Under a drone's power board, 2.2 W must travel forward to a heat sink's block. Datum: the midpoint between the block's two M2 threads, which stand at x = ±4.5; y runs aft.

- Five hot spots, each under an 18 x 12 mm pad: at (±21, 20.5), (±36.5, 39.5) and (2, 33).
- The pads are 1.5 mm thick and should be squeezed about a fifth. The board's underside is 3.2 mm above the block's top.
- Live pins end flush with the board's underside: three each round (±21, 10.2) and (±36.5, 49.8), at 3.5 mm pitch and 1.7 mm thick; two at (±3.6, 46.6), 2.5 mm thick. Keep at least 2 mm sideways from them.
- The block's top is 16 x 6 mm. From y = 14 aft, a bed in the hull's plastic floor, level with the block's top, backs the plate against the pads' push. Nothing may stand up under the board.
- Damp, slightly salty air.
- 150 a year.

The height settles the thickness. Of 3.2 mm, a pad squeezed by a fifth takes 1.2 mm, so 2 mm remain for metal. That is enough: the narrowest stretch, 14 mm long and 23 mm wide on average, drops 2.2 × 0.014 / (138 × 0.000046) = about 5 K.

The outline follows the pads and keeps out of the pins' way. It is 93 mm wide at the rear, steps in to 62 mm at the two front pads, and narrows to 18 mm at the block. A notch in the rear edge goes round the two thick pins. Everywhere the edge stays nearly 3 mm from a pin.

The screws are countersunk, so their heads lie below the face. I take 5052-H32, which stands salt air well, and cut it flat by laser; only the two screw holes need a drill. Anodising adds a thin insulating skin.

The model, in build123d:

```python
"""Heat plate. Carries the power board's heat forward to the heat sink's block, here called the riser.
The origin lies 48 mm aft of the midpoint between the block's threads; z = 0 is the plate's underside."""

from build123d import *

SIDES = (1, -1)
M2_CLEAR = 2.2
M2_SINK = 4.6
POWER_W = 66
POWER_Y = -18
POWER_FRONT = POWER_Y - POWER_W / 2
HEAT_T = 2
HEAT_OUTLINE = [(9, POWER_FRONT), (13.5, -34), (31, -34), (31, -18), (46.5, -18), (46.5, -2), (9, -2), (9, -7)]  # keeps 2 mm from the sockets' pins
RISER_W = 6
RISER_Y = POWER_FRONT + RISER_W / 2
RISER_HOLES = [(s * 4.5, RISER_Y) for s in SIDES]


def both_sides(half):
    return [*half, *((-x, y) for x, y in reversed(half))]


def rounded(half, corner, grow=0):
    """An outline from its half at positive x."""
    with BuildSketch() as outline:
        Polygon(*both_sides(half), align=None)
        fillet(outline.vertices(), corner)
        if grow:
            offset(amount=grow)
    return outline.sketch


with BuildPart() as spreader:
    extrude(rounded(HEAT_OUTLINE, 2), amount=HEAT_T)
    with Locations(*((x, y, HEAT_T) for x, y in RISER_HOLES)):
        CounterSinkHole(M2_CLEAR / 2, M2_SINK / 2, counter_sink_angle=90)

result = spreader.part
```
